A belt motor on a robot's forearm slides in slots to tension its belt. Something fixed must push it, finely and without slipping back.

- Mounting pad: flat, 20 × 50 mm, with two M6 threads 30 mm apart along its length, midway across. Datum: the point midway between them, on the pad.
- The motor's flange edge stands 21.5 mm from the datum, across the pad's length, and is 14 mm high from the pad's level.
- The motor moves 3 mm either way from there.
- Push on the motor: about 1.1 kN, from both strands of the belt.
- Set with ordinary spanners, then locked. It sits in an open pocket of the arm, where some coolant mist gets in.
- One per robot, 600 a year.

A screw through a fixed block gives a fine push and can be locked with a nut. The block is 16 × 46 × 18 mm, milled from C45 flat bar and blackened; at this size a casting or a bent bracket would save nothing.

The M6 jack thread runs through the 16 mm thickness, 8 mm above the pad, so the screw meets the 14 mm flange near its middle. The block's face is 13.5 mm from the motor, which leaves room for the lock nut even when the motor is 3 mm nearer.

Two 6.6 mm holes, 15 mm either side of the jack screw, take the fixing screws. The push tips the block with 1.1 kN × 8 mm = 8.8 N m. Over the 8 mm from the screws to the block's edge, that adds 0.55 kN to each M6, a light load. The upright corners are rounded to 2 mm.

The part in OpenSCAD (millimetres):

```openscad
// Tension block.

$fn = 96;

CLEAR = 6.6;  // M6, ISO 273, medium
JACK_BLOCK = [16, 46, 18];
JACK_RISE = 8;
JACK_HOLES = [[0, -15], [0, 15]];
JACK_SCREW = 6;
CORNER = 2;
eps = 0.01;

module panel(w, h, r) {
    offset(r) square([w - 2 * r, h - 2 * r], center = true);
}

difference() {
    linear_extrude(JACK_BLOCK[2]) panel(JACK_BLOCK[0], JACK_BLOCK[1], CORNER);

    // Fixing screws
    for (p = JACK_HOLES)
        translate([p[0], p[1], -eps])
            cylinder(d = CLEAR, h = JACK_BLOCK[2] + 2 * eps);

    // Jack screw
    translate([0, 0, JACK_RISE])
        rotate([0, 90, 0])
            cylinder(d = JACK_SCREW, h = JACK_BLOCK[0] + 2 * eps, center = true);
}
```
